The sloping control face of a bench centrifuge has three openings that need one cover. It must keep liquid out, let the user read red digits from 1 m, and let a finger work the start key.

Sizes are in mm from the middle of the slope's lower edge, x to the right and y up the slope. The flat area is 65.7 wide and runs from y 0 to 45.8. The openings are:
- display, 31 × 15, centred at (0, 31.8);
- lamp, 3.4 across, at (22.3, 33);
- key, 9.6 across, at (22.3, 24.3).

The key's crowned cap touches the cover's underside over a spot 2.4 across, and moves 0.25 under 2 to 4 N. The housing will be recessed to your outline and thickness.

The face is wiped with water, neutral cleaner and briefly 70% ethanol. Our shop cannot emboss sheet or film. Plan for 20,000 a year.

Liquid must stay out of three openings, so a single unbroken film covers them all. It is clear, so digits and lamp shine through, and the key's cap shows through as well. That matters because the film cannot be embossed here and the key has to stay flat.

Polyester film stands the ethanol and repeated bending. At 0.15 mm it gives way easily under a finger. Between the cap's crown and the edge of its opening the film spans (9.6 − 2.4) / 2 = 3.6 mm, so a stroke of 0.25 mm stretches it by only 0.25² / (2 × 3.6²) = 0.24%.

The outline is 64 × 39.5 mm, centred 25.7 mm up the slope. It leaves at least 4.9 mm of border outside the openings for the adhesive. The corners are rounded to 3.5 mm, so that they do not lift when wiped. A steel-rule die cuts the outline in one stroke.

The part in CadQuery (millimetres):

```python
"""Overlay."""

import cadquery as cq

overlay_size, overlay_at, overlay_r, film = (64, 39.5), (0, 25.7), 3.5, 0.15

result = (
    cq.Workplane("XY")
    .center(*overlay_at)
    .rect(*overlay_size)
    .extrude(film)
    .edges("|Z")
    .fillet(overlay_r)
)
```
